Locks a drone's front arm open or stowed. Distances are from the arm's hinge pin, along the bolt's axis; mm.

- Guide: a 5.0 bore in an aluminium fork, from 12.5 to a floor at 36. It is cut open from 16.2 to 27.3 for a lever.
- Arm: a barrel of radius 12 with a notch for each position. Its bearing wall is 2.2 off the bolt's axis at 9 from the pin and slopes outward at 4°; the other wall stays clear. The notch's floor is at 7.3, its corners rounded to 1.55. The bolt must take up all play, and follow wear.
- Lever: two fingers with round tips of 3.6, centred at 20.5 when locked and 2.9 apart, straddle the bolt. They draw it back 3.5 and must not push it sideways.
- Spring: 3.4 outside and 12 long when locked, standing on the bore's floor; 5.5 N.
- The motor's reaction of 0.45 N m tries to fold the arm.
- Quantity: 240 a year. Dust and rain.

0.45 N m at about 10.5 mm from the pin puts 43 N across the nose. The bolt slides in aluminium and wedges in aluminium, so I turn it from 420 stainless, then harden and grind it to 4.96 mm.

The nose tapers 4° a side over 4 mm, down to 4.4 mm. The spring pushes this cone in until the arm has no play, and about 0.8 mm of straight wall ahead of its rim, before the notch's rounded corner, lets it follow wear. At 4° the 43 N pushes back with only 3 N, less than friction and spring hold.

A groove 3.9 mm wide takes the fingers with 0.3 mm of play. It runs all round, so the bolt needs no set angle. Its 2.6 mm neck is the weakest section. The rear guide's share of the side load, about 11 N, bends it to some 70 MPa.

The spring sits in a 3.6 mm bore, 8 mm deep in the tail, which leaves 1.7 mm of solid metal before the groove. Withdrawn, the 23 mm bolt stays 0.5 mm off the floor.

CAD program (build123d, mm):

```python
"""Lever bolt."""

import math
from build123d import *

RUN_FIT = 0.04
BOLT_D = 5
BOLT_L = 23
BOLT_NOSE_X = -9
BOLT_FLOOR_X = -36
BOLT_TIP_D = 4.4
BOLT_TAPER = 4
LOCK_SPRING_L = 12
BOLT_BORE = 3.6
BOLT_SEAT_X = BOLT_FLOOR_X + LOCK_SPRING_L
FINGER_X = -20.5
FINGER_D = 3.6
BOLT_NECK = 2.6
LEVER_PLAY = 0.3


def polygon(points):
    """A face through the points, whichever way round they run."""
    area = sum(a[0] * b[1] - b[0] * a[1] for a, b in zip(points, [*points[1:], points[0]]))
    return Face(Wire.make_polygon(points if area > 0 else points[::-1]))


def turned(profile):
    """A solid of revolution about z from (radius, z) points."""
    with BuildPart() as piece:
        with BuildSketch(Plane.XZ):
            add(polygon(profile))
        revolve(axis=Axis.Z)
    return piece.part


def ring(bore, outside, z0, z1):
    return turned([(bore / 2, z0), (outside / 2, z0), (outside / 2, z1), (bore / 2, z1)])


def bolt_body(d):
    """The nose is at z = 0."""
    r, tip, slope, end = d / 2, BOLT_TIP_D / 2, math.tan(math.radians(BOLT_TAPER)), BOLT_D / 2 - 0.3
    return turned([(0, 0), (tip - 0.45, 0), (tip + 0.5 * slope, -0.5), (r, (tip - r) / slope), (r, r - end - BOLT_L), (end, -BOLT_L),
                   (BOLT_BORE / 2, -BOLT_L), (BOLT_BORE / 2, BOLT_SEAT_X - BOLT_NOSE_X), (0, BOLT_SEAT_X - BOLT_NOSE_X)])


GROOVE_Z = [FINGER_X - BOLT_NOSE_X - FINGER_D / 2, FINGER_X - BOLT_NOSE_X + FINGER_D / 2 + LEVER_PLAY]

with BuildPart() as bolt:
    add(bolt_body(BOLT_D - RUN_FIT))
    add(ring(BOLT_NECK, 2 * BOLT_D, *GROOVE_Z), mode=Mode.SUBTRACT)

result = bolt.part
```
